A robot servo needs its lower end closed, and a pivot there for the far side of the arm. We build 50,000 a year, for dusty floors. Datum: output axis, x away from the cable end, z up from the flat underside, mm.
- Plan 40.5x20.3, x −10.15 to 30.35; it meets the case, open 38x17.7 inside but for corner posts, rounded 2.05 about the case screws, at z 10.8.
- Pivot on the output axis for a 6 mm bearing bore, with a 2.5 tapping screw; 120 N sideways at worst. The bracket is open for 15 round it.
- Bracket screws, 2 mm tapping, 3 deep: x 17.8, 20.85, 23.9 at y ±7.2, and x 27.9 at y 0.
- Four 2 mm thread-forming screws come from above at x −7.85 and 28.05, y ±7.7, tips at z 3.1.
- Motor, 17 across, at x 20.14, its end at z 4.4; a 1 mm board beneath, x −5.4 to 25.7, 15.4 wide but only 10.2 beyond x 15.7, with 2 mm parts under it.
- Cable relief, neck 5 wide, in the cable-end wall, axis z 8.7, the neck's underside at z 7.4.

With 120 N on a 3 mm long pivot, the bending stress in a 6 mm plastic stub is only about 17 MPa. A pressed steel pin would add a part for nothing, so I mould the stub with the cover, in PA6-GF30. It is 5.98 mm across, with a 2.1 mm hole for its screw, on a low boss. If that boss were flat to 12 mm across, a ball bearing of 10 or 12 mm outside, pushed home, would rub on it with its outer ring. So the boss is 0.2 mm lower outside 7.2 mm across, and touches the inner ring alone.

The height under the motor settles the rest. The floor is 1.3 mm. The bracket holes are 3.6 mm deep with 0.6 mm of plastic above them, which ends at z 4.2, just under the motor. A bay cut for the motor leaves side walls of about 1.3 mm there. The closed end of a screw hole 5 mm deep in the stub would stand up to z 2.6, though, and 2 mm parts under the board hang down to z 1.4, so they would collide by 1.2 mm. That hole is therefore 3.7 mm deep, and the 0.6 mm of plastic over it ends level with the floor, 0.1 mm below those parts. Its screw goes 3 mm deep, which is enough to keep a bearing on the stub.

The screw pilots are blind and taper from 1.7 to 1.55 mm, so the lower corners stay whole. Each screw has 5.7 mm in its pilot, point included. Lips 0.9 mm high locate the cover in the case, except beside the motor, where there is no room. An open notch takes the cable relief from above, so it needs no slide in the mould. The field for the batch stamp needs none either. Sunk 0.1 mm all over, it would catch by its lower edge, which lies across the draw. So its floor leans 0.5° where the wall leans 1.5°: it starts from nothing at the lower edge and is 0.09 mm deep at the upper.

CAD program (CadQuery, mm):

```python
"""Bottom cover.

The origin is the middle of the plan, on the flat underside, with z up. Against the brief, x points to the cable end;
the output axis is at x = 10.1, so x here is 10.1 less the brief's x.
"""

import math
import cadquery as cq

LENGTH = 40.5
WIDTH = 20.3
CORNER_R = 1.5
LOW_SEAM = 10.8
DRAFT = 0.6
BOTTOM_DRAFT = 1.5
EDGE_ANGLE, EDGE_HIGH = 30, 1.2  # chamfer round the bottom
SCREW_X, SCREW_Y = 17.95, 7.7
BOSS_D, BOSS_H, BOSS_EDGE_R = 12.8, 0.3, 0.2
SHOULDER_D = 7.2  # stands above the boss, to meet the bearing's inner ring alone
BRACKET_D, BRACKET_Y = 1.6, 7.2  # for 2 mm tapping screws
BRACKET_X, BRACKET_PITCH, BRACKET_END_X = -10.75, 3.05, -17.8
PANEL_L, PANEL_H, PANEL_X, PANEL_Z, PANEL_DRAFT = 10.1, 5, 5.5, 7.9, 0.5  # field for the batch stamp
ROOM_L, ROOM_W, POST_R = 38, 17.7, 2.05  # inside of the shells
LIP_T, LIP_H, LIP_PLAY, LEAD_IN = 0.8, 0.9, 0.05, 0.3
FLOOR_T = 1.3
RIB_T = 1
INSIDE_CORNER_R, INSIDE_EDGE_R = 0.6, 0.4
SCREW_HOLE, SCREW_PILOT, PILOT_MOUTH, PILOT_FLOOR = 2.2, 1.7, 2, 1.8
LOW_BRACKET_DEEP = 3.6
BRACKET_BOSS_R = 1.8
BRACKET_FLOOR = 0.6
STUB_D, STUB_H, STUB_HOLE, STUB_DEEP = 6, 3, 2.1, 3.7  # pivot for the arm's 6 mm bearing and 2.5 mm screw, whose hole ends within the floor
# Module and count of the teeth
PINION_2, WHEEL_3 = (0.3, 11), (0.3, 48)
PINION_3, OUTPUT_WHEEL = (0.5, 12), (0.5, 33)
CENTRE_PLAY = 0.02
OUTPUT_X = 10.1
RING_RELIEF = 0.2
JOURNAL_PLAY = 0.01
MOTOR_D = 17
MOTOR_RIB_X = 5
ROOM_PLAY = 0.15
LEAD_Z = 8.7
FLANGE_W = 6.4
NECK_W, NECK_BELOW = 5, 1.3


def pitch_d(gear):
    module, count = gear
    return module * count


MIDDLE_X = OUTPUT_X - (pitch_d(OUTPUT_WHEEL) + pitch_d(PINION_3)) / 2 - CENTRE_PLAY
MOTOR_X = MIDDLE_X - (pitch_d(WHEEL_3) + pitch_d(PINION_2)) / 2 - CENTRE_PLAY
LIP_L, LIP_W = ROOM_L - 2 * LIP_PLAY, ROOM_W - 2 * LIP_PLAY
WELL_L, WELL_W = LIP_L - 2 * LIP_T, LIP_W - 2 * LIP_T
CORNERS = [(a * SCREW_X, b * SCREW_Y) for a, b in ((1, 1), (-1, 1), (-1, -1), (1, -1))]
BRACKET_HOLES = [(BRACKET_X + k * BRACKET_PITCH, s * BRACKET_Y) for s in (1, -1) for k in (-1, 0, 1)] + [(BRACKET_END_X, 0)]


def level(z, x=0):
    return cq.Workplane("XY", origin=(x, 0, z))


def lean(height, angle=DRAFT):
    return height * math.tan(math.radians(angle))


def outline(inset=0.0):
    return cq.Sketch().rect(LENGTH - 2 * inset, WIDTH - 2 * inset).vertices().fillet(CORNER_R - inset)


def chamber(length, width, z, depth):
    """What the core leaves hollow in a shell between the four screw posts, with its inside corners rounded."""
    reach = POST_R + INSIDE_CORNER_R
    # Centres of the two roundings beside a post
    end_x = length / 2 - INSIDE_CORNER_R
    end_y = SCREW_Y - math.sqrt(reach**2 - (SCREW_X - end_x) ** 2)
    side_y = width / 2 - INSIDE_CORNER_R
    side_x = SCREW_X - math.sqrt(reach**2 - (SCREW_Y - side_y) ** 2)
    share = POST_R / reach
    corner = [
        (length / 2, end_y),
        (SCREW_X + share * (end_x - SCREW_X), SCREW_Y + share * (end_y - SCREW_Y)),
        (SCREW_X + share * (side_x - SCREW_X), SCREW_Y + share * (side_y - SCREW_Y)),
        (side_x, width / 2),
    ]
    plan = level(z).moveTo(length / 2, -end_y)
    for a, b in ((1, 1), (-1, 1), (-1, -1), (1, -1)):
        start, *ends = [(a * x, b * y) for x, y in corner[:: a * b]]
        plan = plan.lineTo(*start)
        for end in ends:
            plan = plan.tangentArcPoint(end, relative=False)
    return plan.close().extrude(-depth, taper=DRAFT).faces("<Z").edges().fillet(INSIDE_EDGE_R)


def flared(length, width, x, z, angle):
    """A cutter with this plan at height z, widening by the draft as it rises past the seam."""
    growth = 2 * lean(LOW_SEAM, angle)
    return level(z + LOW_SEAM, x).rect(length + growth, width + growth).extrude(-LOW_SEAM, taper=angle)


def cored_hole(d, depth):
    """Holes with draft that go down from the seam at the case screws and are d across at their far end."""
    return level(LOW_SEAM).pushPoints(CORNERS).circle(d / 2 + lean(depth)).extrude(-depth, taper=DRAFT)


def side_wall(side, z, seam, angle):
    """The plane of a long side at height z, facing out; the shell is widest at its seam."""
    tilt = math.radians(angle)
    return cq.Plane(
        origin=(0, side * (WIDTH / 2 - lean(seam - z, angle)), z),
        xDir=(-side, 0, 0),
        normal=(0, side * math.cos(tilt), -math.sin(tilt)),
    )


inset = lean(LOW_SEAM - EDGE_HIGH, BOTTOM_DRAFT)
cover = level(LOW_SEAM).placeSketch(outline()).extrude(EDGE_HIGH - LOW_SEAM, taper=BOTTOM_DRAFT)
cover = cover.union(level(EDGE_HIGH).placeSketch(outline(inset)).extrude(-EDGE_HIGH, taper=EDGE_ANGLE))

# The batch field's floor is steeper than the wall and meets it at the field's lower edge, so nothing catches in the mould
below_seam = LOW_SEAM - PANEL_Z + PANEL_H / 2
sunk = lean(below_seam, BOTTOM_DRAFT) - lean(below_seam, PANEL_DRAFT)
cover = cover.cut(
    cq.Workplane(side_wall(-1, PANEL_Z, LOW_SEAM, PANEL_DRAFT))
    .workplane(offset=-sunk)
    .moveTo(PANEL_X, -PANEL_H / 2)  # the lower half of this cutter passes outside the wall
    .rect(PANEL_L, 2 * PANEL_H)
    .extrude(RIB_T)
)

# Lips and the room for board and motor
side_lips = (
    level(LOW_SEAM)
    .pushPoints([(0, (LIP_W - LIP_T) / 2), (0, -(LIP_W - LIP_T) / 2)])
    .rect(2 * (SCREW_X - POST_R - INSIDE_CORNER_R), LIP_T)
    .extrude(LIP_H)
)
end_lip = (
    level(LOW_SEAM, (LIP_L - LIP_T) / 2)
    .rect(LIP_T, 2 * (SCREW_Y - POST_R - INSIDE_CORNER_R))
    .extrude(LIP_H)
)
cover = cover.union(side_lips).union(end_lip).faces(">Z").edges().chamfer(RING_RELIEF)
cover = cover.cut(chamber(WELL_L, WELL_W, LOW_SEAM, LOW_SEAM - FLOOR_T))

# Plastic round the bracket holes, joined to the walls
pad_h = LOW_BRACKET_DEEP + BRACKET_FLOOR - FLOOR_T
pad_x, pad_y = -(ROOM_L + LIP_T) / 2, (ROOM_W + LIP_T) / 2
side_pad = (
    level(FLOOR_T)
    .moveTo(pad_x, pad_y)
    .lineTo(pad_x, BRACKET_Y - BRACKET_BOSS_R)
    .lineTo(BRACKET_X + BRACKET_PITCH, BRACKET_Y - BRACKET_BOSS_R)
    .tangentArcPoint((BRACKET_BOSS_R, BRACKET_BOSS_R))
    .lineTo(BRACKET_X + BRACKET_PITCH + BRACKET_BOSS_R, pad_y)
    .close()
    .extrude(pad_h, taper=DRAFT)
)
end_pad = (
    level(FLOOR_T)
    .moveTo(pad_x, -BRACKET_BOSS_R)
    .lineTo(BRACKET_END_X, -BRACKET_BOSS_R)
    .threePointArc((BRACKET_END_X + BRACKET_BOSS_R, 0), (BRACKET_END_X, BRACKET_BOSS_R))
    .lineTo(pad_x, BRACKET_BOSS_R)
    .close()
    .extrude(pad_h, taper=DRAFT)
)
cover = cover.union(side_pad).union(side_pad.mirror("XZ")).union(end_pad)

# the lips stop short of the motor
cover = cover.cut(
    level(LOW_SEAM, MOTOR_X + MOTOR_RIB_X + RIB_T - LENGTH)
    .box(LENGTH, WIDTH, LIP_H, centered=(False, True, False))
)
bay_z = LOW_BRACKET_DEEP + BRACKET_FLOOR
bay_d = MOTOR_D + 2 * ROOM_PLAY
cover = cover.cut(flared(2 * MOTOR_RIB_X, bay_d, MOTOR_X, bay_z, BOTTOM_DRAFT + DRAFT))
cover = cover.cut(flared(bay_d, 2 * (SCREW_Y - POST_R - LIP_PLAY), MOTOR_X, bay_z, BOTTOM_DRAFT + DRAFT))

# Notch for the strain relief
cover = cover.cut(flared(FLANGE_W, NECK_W, ROOM_L / 2, LEAD_Z - NECK_BELOW, DRAFT))

# Idler stub in line with the output
boss = level(0, OUTPUT_X).circle(BOSS_D / 2).extrude(-BOSS_H).faces("<Z").edges().fillet(BOSS_EDGE_R)
shoulder = level(0, OUTPUT_X).circle(SHOULDER_D / 2).extrude(-BOSS_H - RING_RELIEF)
stub = level(0, OUTPUT_X).circle(STUB_D / 2 - JOURNAL_PLAY).extrude(-STUB_H).faces("<Z").edges().chamfer(LEAD_IN)
cover = cover.union(boss).union(shoulder).union(stub)
cover = cover.cut(level(-STUB_H, OUTPUT_X).circle(STUB_HOLE / 2).extrude(STUB_DEEP))

# Bracket holes and the pilots of the case screws
cover = cover.cut(level(0).pushPoints(BRACKET_HOLES).circle(BRACKET_D / 2).extrude(LOW_BRACKET_DEEP))
cover = cover.cut(cored_hole(SCREW_PILOT - 2 * lean(LOW_SEAM - PILOT_FLOOR - PILOT_MOUTH), LOW_SEAM - PILOT_FLOOR))
cover = cover.cut(cored_hole(SCREW_HOLE, PILOT_MOUTH))

result = cover
```
